One frame carries the whole right eye of an animatronic head: ball, lids and two servos. Datum: ball centre; x outboard, y rear, z up.

- Ball: open at the back, turning ±28° about z on an M3 screw, between two webs 6.4 mm apart.
- Lids: ears between 36 and 43 mm out on both sides, turning about x on M3 x 12 screws driven from outside. The shells, 39.5 mm in radius, leave only about 58° above and 50° below straight back free.
- Micro servos, 22.8 x 12.2 x 28.5 mm, flange holes 28 mm apart. Gaze: shaft down at (-13.5, 48, -5.7), long end inboard. Lids: shaft outboard at (31.2, 55, 15), long end down; it must go in with its lead attached.
- Mounting: a seat 1 mm deep in the crossbar below, from x = -6.1 to 12.1 and y = 46.9 to 63.1, its floor at z = -25.5, with two M3 screws from below at x = -1.5 and 7.5, y = 55, entering 5.6 mm.
- Load: 25 N at the ball; 0.18 N m from each servo.
- 200 a year, without tooling.

The ball can only be held from behind, through the wedge the lids leave free. A back bar 12 mm thick holds the gaze servo. From it a tongue runs to the ball's centre and two 5 mm arms run to the lid pivots.

It is printed in PLA on its rear face. The arms leave the bar at 45°, so they need little support. The price is that the tongue bends across its layers. It is 6 mm thick, for 0.2 mm of play at each web, and widens from 10 to 26 mm at the root: 25 N x 36 mm / 156 mm³ = 5.8 MPa.

The arms start at 43.4 mm, 0.4 mm clear of the ears. Inserts in their tips hold the pivot screws, which pass on through the ears.

The lid servo's seat is an 8 mm post, open to the rear, so the servo slides in sideways with its lead. The foot is 18 x 16 mm, with two inserts and clear holes above them for the screw ends.

The model, in CadQuery:

```python
"""Frame right."""

import cadquery as cq

RUN = 0.3
LEAD = 0.4  # lead-in and bed chamfers
M3_CLEAR, M3_RUN, M3_HEAD_ROOM = 3.4, 3.3, 6.5
INSERT_D = 4.0
INSERT_L = 4
FLANGE_PILOT = 1.6
SERVO_L, SERVO_W, SERVO_H = 22.8, 12.2, 28.5
SERVO_OFFSET = 5.5
FLANGE_L, FLANGE_T, FLANGE_DOWN, FLANGE_PITCH = 32.2, 2.5, 7.5, 28
PITCH_Z = 95.5
BARREL_R = 9.5
BAR_T = 10
BAR_Z = PITCH_Z + BARREL_R
BAR_TOP = BAR_Z + BAR_T
BAR_SINK, BAR_GRIP = 1, 6.4  # seat of an eye frame; plastic under its screws' heads
EYE_Z = 139.5
FRAME_T, ARM_X, ARM_TIP, ARM_KNEE, ARM_SINK = 12, (43.4, 48.4), -5, 11, 1
FRAME_Y, FRAME_X = (36, 63), (-38, 28)  # the back bar's front and rear; its inboard end, and how far inboard the outer edge of that side's arm meets it
TONGUE_W, TONGUE_ROOT, TONGUE_T = 10, 26, 6
STAND_X, STAND_Y, STAND_SCREWS = (-6, 12), 47, (-1.5, 7.5)  # the frame's foot
STAND_Z = BAR_TOP - BAR_SINK - EYE_Z
GAZE_SHAFT = (-13.5, 48, -5.7)
BLINK_SHAFT = (31.2, 55, 15)
POST_T, POST_END, POST_FRONT = 8, 3, 43  # the lid servo's post
DOWN = (0, 0, -1)
EAST = (1, 0, 0)
SIDES = (1, -1)


def block(x, y, z):
    """A box between two values on each axis."""
    return (
        cq.Workplane("XY")
        .box(abs(x[1] - x[0]), abs(y[1] - y[0]), abs(z[1] - z[0]), centered=False)
        .translate((min(x), min(y), min(z)))
    )


def about(middle, size):
    return middle - size / 2, middle + size / 2


half = FRAME_T / 2
gx, gy, gz = GAZE_SHAFT
bx, by, bz = BLINK_SHAFT
post_face, servo_z = bx - FLANGE_DOWN - FLANGE_T, bz - SERVO_OFFSET

frame = block((FRAME_X[0], post_face), FRAME_Y, (-half, half))

# the arms run back from the lid pivots, then inward at 45 degrees
run = FRAME_Y[0] - ARM_KNEE
outer = ARM_KNEE + ARM_X[1] - ARM_X[0] - 2
for s, root in ((1, post_face), (-1, FRAME_X[1])):
    arm = [
        (ARM_X[0], ARM_TIP),
        (ARM_X[1], ARM_TIP),
        (ARM_X[1], outer),
        (root, outer + ARM_X[1] - root),
        (root, FRAME_Y[0] + 2),
        (ARM_X[0] - run, FRAME_Y[0] + 2),
        (ARM_X[0] - run, FRAME_Y[0]),
        (ARM_X[0], ARM_KNEE),
    ]
    frame = frame.union(
        cq.Workplane("XY").polyline([(s * x, y) for x, y in arm]).close().extrude(half, both=True)
    )
frame = frame.edges("<Y").chamfer(2 * LEAD)
for s in SIDES:
    pivot = cq.Workplane(cq.Plane((s * ARM_X[1], 0, 0), (0, 1, 0), (s, 0, 0)))
    frame = frame.copyWorkplane(pivot).cboreHole(INSERT_D, M3_HEAD_ROOM, ARM_SINK, ARM_X[1] - ARM_X[0])

# tongue with the ball's pivot
tongue = (
    cq.Workplane("XY")
    .polyline([
        (TONGUE_W / 2, 0),
        (TONGUE_ROOT / 2, FRAME_Y[0]),
        (-TONGUE_ROOT / 2, FRAME_Y[0]),
        (-TONGUE_W / 2, 0),
    ])
    .close()
    .extrude(TONGUE_T / 2, both=True)
    .union(cq.Workplane("XY").circle(TONGUE_W / 2).extrude(TONGUE_T / 2, both=True))
)
frame = (
    frame.union(tongue)
    .copyWorkplane(cq.Workplane(cq.Plane((0, 0, -TONGUE_T / 2), EAST, DOWN)))
    .cskHole(M3_RUN, M3_RUN + 2 * LEAD, 90, TONGUE_T)
)

# foot
frame = frame.union(block(STAND_X, (STAND_Y, FRAME_Y[1]), (STAND_Z, -half)))
frame = frame.edges("<Z").chamfer(LEAD)
# heat-set inserts, with room for the melt and for the screws' ends
frame = (
    frame.copyWorkplane(cq.Workplane(cq.Plane((0, (STAND_Y + FRAME_Y[1]) / 2, STAND_Z), EAST, DOWN)))
    .pushPoints([(x, 0) for x in STAND_SCREWS])
    .cboreHole(M3_CLEAR, INSERT_D, INSERT_L + 1, 12 - BAR_GRIP + 1)
)

# seat of the gaze servo, shaft down
middle, ledge = gx - SERVO_OFFSET, gz + FLANGE_DOWN
frame = (
    frame.cut(block(about(middle, SERVO_L + RUN), about(gy, SERVO_W + RUN), (-half, half)))
    .cut(block(about(middle, FLANGE_L + 1), about(gy, SERVO_W + RUN), (ledge, half)))
    .copyWorkplane(cq.Workplane("XY", origin=(0, 0, ledge)))
    .pushPoints([(x, gy) for x in about(middle, FLANGE_PITCH)])
    .hole(FLANGE_PILOT, ledge + half)
)

# seat of the lid servo, shaft outboard; it is open to the rear, so that the servo slides in sideways with its lead on
front, jaws = by - (SERVO_W + RUN) / 2, about(servo_z, SERVO_L + RUN)
frame = frame.union(
    block((post_face - POST_T, post_face), (POST_FRONT, FRAME_Y[1]), about(servo_z, FLANGE_PITCH + 2 * POST_END))
).cut(block((bx - SERVO_H - 1, post_face), (front, FRAME_Y[1]), jaws))
frame = (
    frame.edges(">Y")
    .edges("|X")
    .filter(lambda e: min(abs(e.Center().z - z) for z in jaws) < 0.01)
    .chamfer(LEAD)
)
frame = (
    frame.copyWorkplane(cq.Workplane("YZ", origin=(post_face, 0, 0)))
    .pushPoints([(by, z) for z in about(servo_z, FLANGE_PITCH)])
    .hole(FLANGE_PILOT, POST_T - 1)
)

result = frame
```
